Fifty thousand of these rings a year will do the cutting on wafer-saw blades, going through 0.775 mm of silicon and 0.03 mm into the tape below, in deionised water and slurry at up to 45,000 rpm, with 5 N along the rim. Each ring lies on a flat band of an aluminium hub that ends at 53.16 mm diameter, round a pilot 0.06 mm high and at most 47.28 mm across, all on the spindle's axis; the finished outside diameter is 55.56 mm. Later plating adds 0.01 mm to each exposed face, the kerf may not exceed 0.12 mm with 0.003 mm of wobble, and swarf must find a way out of the kerf at every moment.

Only a thin abrasive foil fits this kerf. The ring is nickel, listed as alloy 200 and ordered as an electroform filled with 4 to 8 µm diamond. At 0.08 mm it finishes at 0.10 mm after plating, and it stands 0.02 mm above the pilot, so it can be pressed down flat.

A laser cuts the outline, because the diamond would wear out a punch. The hole is then ground to 47.30 mm H6, which leaves at least 0.02 mm of play on the pilot.

At full depth the rim is below the wafer's surface over 27.7° of its turn. Sixteen slits at 22.5° therefore keep at least one in the kerf. They are 0.8 mm deep, almost the whole cut, and leave 0.4 mm of unbroken rim outside the hub. Their 1.1 mm width gives round roots of 0.55 mm radius, which ease the stress there. Both outer edges have a 0.02 mm bevel, so the rim is the same on either side.

The part in CadQuery (millimetres):

```python
"""Cutting ring."""

import cadquery as cq

BLADE_D = 55.56  # hub blade of the 2-inch class
RIM_T = 0.1  # finished, over the grit: it sets the kerf
SKIN = 0.01  # nickel-diamond grown on each face, and over both seams, once the ring is on the hub
RING_T = RIM_T - 2 * SKIN  # the foil, which is drawn without its skin
RING_ID = 47.3
EDGE_BEVEL = 0.02  # the rim is dressed on both sides
SLITS = 16
SLIT_W = 1.1
SLIT_DEPTH = 0.8

ring = (
    cq.Workplane("XY")
    .circle(BLADE_D / 2)
    .circle(RING_ID / 2)
    .extrude(RING_T)
    .edges(cq.selectors.RadiusNthSelector(-1))
    .chamfer(EDGE_BEVEL)
)

# Slits with round roots carry water in and swarf out
slits = (
    cq.Workplane("XY")
    .polarArray(BLADE_D / 2, 0, 360, SLITS)
    .slot2D(2 * SLIT_DEPTH, SLIT_W)
    .extrude(RING_T)
)

result = ring.cut(slits)
```
